- A textured panel bonded to the front of a suit's chest armour, so that a sling or rifle butt pressed on it doesn't slide.
- Datum: the middle of the axis of the armour's barrel shape, which lies across the chest. Its radius is 260 mm in the middle and it is crowned sideways at 560 mm.
- The armour is 378 mm wide. Its lower edge is 23 mm above the axis in the middle and 9 mm below it at 138 mm out. Its neck edge is 210 mm above the axis in the middle. Low down, its flanks are cut back from the barrel at a crease, 146 mm out at 12 mm above the axis and 159 mm out at 80 mm above it.
- Shoulder caps cover the top corners, reaching forward to 138 mm in front of the axis at 168 mm out.
- Left free: a control unit's seat, 88 by 24 mm with a foot 50 mm wide that reaches 31 mm below the seat's middle, 41° up the barrel in the middle; two switch seats, 28 mm wide and 56 mm high, their middles 71 mm out and 23° up.
- Glue line 0.1 mm.
- 3 a year.

The armour curves both ways, so a flat textured sheet would buckle on it. I print the panel in PA12 to the barrel's own shape, 2.3 mm thick, with its back 0.1 mm off the armour for the glue.

The grip comes from raised studs, 1.2 mm high, each with three pointed lobes. The points give an edge against sliding in every direction, where straight ribs would hold only one way. They stand 17 mm apart in a hexagonal pattern, and each is set square to the surface. Their roots sink 0.8 mm into the panel.

The outline is 336 mm wide and follows the armour's lower arch some 16 mm above its edge, so the rim of the armour takes the scuffs and not the bond. The top corners are cut back for the shoulder caps. The openings for control unit and switches are 1.6 mm larger than their seats all round, and no studs stand close to them.

CAD program (CadQuery, mm):

```python
"""Chest facing. The studded panel.

It is drawn with x to the wearer's left, y backward and z up; the brief's datum is then at (0, 90, 1285).
The result is moved to its own origin: on the barrel's surface in the middle, 30 degrees up from straight ahead,
with z out of the armour and y up along it.
"""

import math
import cadquery as cq

X = cq.Vector(1, 0, 0)
BOND = 0.1  # glue line
CHEST_AXIS_Y, CHEST_AXIS_Z, CHEST_R, CHEST_CROWN = 90, 1285, 260, 560  # a barrel about x
CHEST_HALF = 189
FACING = 2.4
STUD_PITCH, STUD_HIGH, LOBE = 17, 1.2, (8.8, 3.9)  # a lobe's reach and half width
CONTROL_ANGLE, PTT_X, PTT_ANGLE = 41, 66, 23  # angles in degrees up the barrel; PTT_X in mm out, from which a switch's seat runs 9 inward and 19 outward


def polar(r, angle, centre=(0, 0)):
    return centre[0] + r * math.cos(math.radians(angle)), centre[1] + r * math.sin(math.radians(angle))


def both(points):
    """A half outline, and its mirror image about u = 0."""
    return [*points, *[(-p[0], *p[1:]) for p in reversed(points) if p[0]]]


def outline(points):
    """A sketch through corners (u, v, corner radius)."""
    corners = [p[:2] for p in points]
    sketch = cq.Sketch().polygon([*corners, corners[0]])
    for u, v, radius in points:
        sketch = sketch.reset().vertices(cq.selectors.NearestToPointSelector((u, v, 0))).fillet(radius)
    return sketch.reset()


def honeycomb(pitch, u0, u1, v0, v1):
    """Centres of a hexagonal pattern, symmetric about u = 0."""
    step = pitch * math.sqrt(3) / 2
    return [(u, v0 + row * step) for row in range(int((v1 - v0) / step) + 1)
            for k in range(-40, 40) if u0 <= (u := (k + row % 2 / 2) * pitch) <= u1]


def trefoil():
    """Three pointed lobes, one of them downward."""
    reach, half = LOBE
    lobe = [(1.4, -2.4), (0.7 * reach, -half), (reach, 0), (0.7 * reach, half)]
    return [polar(v, angle + 90, polar(u, angle)) for angle in (-90, 30, 150) for u, v in lobe]


def studs(places):
    stud = cq.Workplane("XY", origin=(0, 0, -0.8)).polyline(trefoil()).close().extrude(0.8 + STUD_HIGH).solids().val()
    return cq.Workplane("XY").newObject([stud.moved(place) for place in places])


def barrel_radius(x):
    return CHEST_R - CHEST_CROWN + math.sqrt(CHEST_CROWN ** 2 - x ** 2)


def on_chest(x, angle, out=0):
    """A place on the chest's barrel, so many degrees up from straight ahead; z points out, y up."""
    radial = cq.Vector(0, -math.cos(math.radians(angle)), math.sin(math.radians(angle)))
    normal = X * (x / CHEST_CROWN) + radial * math.sqrt(1 - (x / CHEST_CROWN) ** 2)
    point = cq.Vector(x, CHEST_AXIS_Y, CHEST_AXIS_Z) + radial * barrel_radius(x) + normal * out
    return cq.Location(cq.Plane(origin=point, xDir=X - normal * normal.x, normal=normal))


FACING_ORIGIN = on_chest(0, 30)
CONTROL = on_chest(0, CONTROL_ANGLE, 5)
PTT = on_chest(PTT_X, PTT_ANGLE, 5) * cq.Location((0, 0, 0), (0, 0, 1), -90)


def barrel(grow):
    edge = CHEST_HALF + 10
    return (
        cq.Workplane("XY", origin=(0, CHEST_AXIS_Y, CHEST_AXIS_Z))
        .moveTo(-edge, 0)
        .lineTo(-edge, barrel_radius(edge) + grow)
        .threePointArc((0, barrel_radius(0) + grow), (edge, barrel_radius(edge) + grow))
        .lineTo(edge, 0)
        .close()
        .revolve(360, (0, 0, 0), (1, 0, 0))
    )


def seat_block(half, v0, v1, low, high, radius, corners="|Z"):
    """A block from v0 to v1 in y and low to high in z, with rounded corners."""
    block = cq.Workplane("XY", origin=(0, v0, low)).box(2 * half, v1 - v0, high - low, centered=(True, False, False))
    return block.edges(corners).fillet(radius).solids().val()


def unit_seats(grow, low):
    """The flat seats of the control unit and the two switches."""
    control = seat_block(44 + grow, -12 - grow, 12 + grow, low, grow * 10, 6)
    foot = seat_block(25 + grow, -31 - grow, 0, low, grow * 10, 4, "|Z and <Y")
    switch = seat_block(28 + grow, -9 - grow, 19 + grow, low, grow * 10, 4).moved(PTT)
    return [control.moved(CONTROL), foot.moved(CONTROL), switch, switch.mirror("YZ")]


panel = outline(both([(0, 1349, 340), (132, 1297, 3), (160, 1365, 150), (168, 1476, 4), (112, 1500, 4), (0, 1474, 300)]))
border = panel.faces().val().outerWire().offset2D(-7.5, "intersection")[0]
field = cq.Workplane("XY").add(border).toPending().extrude(1).solids().val()
seats = unit_seats(10.5, -12)

places = []
for x, arc in honeycomb(STUD_PITCH, -170, 170, 14, 270):
    place = on_chest(x, math.degrees(arc / CHEST_R), FACING)
    position = cq.Vector(*place.toTuple()[0])
    if field.isInside(cq.Vector(position.x, position.z, 0.5)) and not any(seat.isInside(position) for seat in seats):
        places.append(place)

notch = (
    cq.Workplane("XY", origin=(0, 0, 1440))
    .polyline(both([(100, -34), (140, -44), (172, -48), (172, 20)]))
    .close()
    .extrude(100)
)
part = (
    barrel(FACING)
    .intersect(cq.Workplane("XZ").placeSketch(panel).extrude(200))
    .cut(barrel(BOND))
    .cut(notch)
    .cut(cq.Workplane("XY").newObject(unit_seats(1.6, -14)))
    .union(studs(places), clean=False)
)

result = cq.Workplane("XY").newObject([part.val().moved(FACING_ORIGIN.inverse)])
```
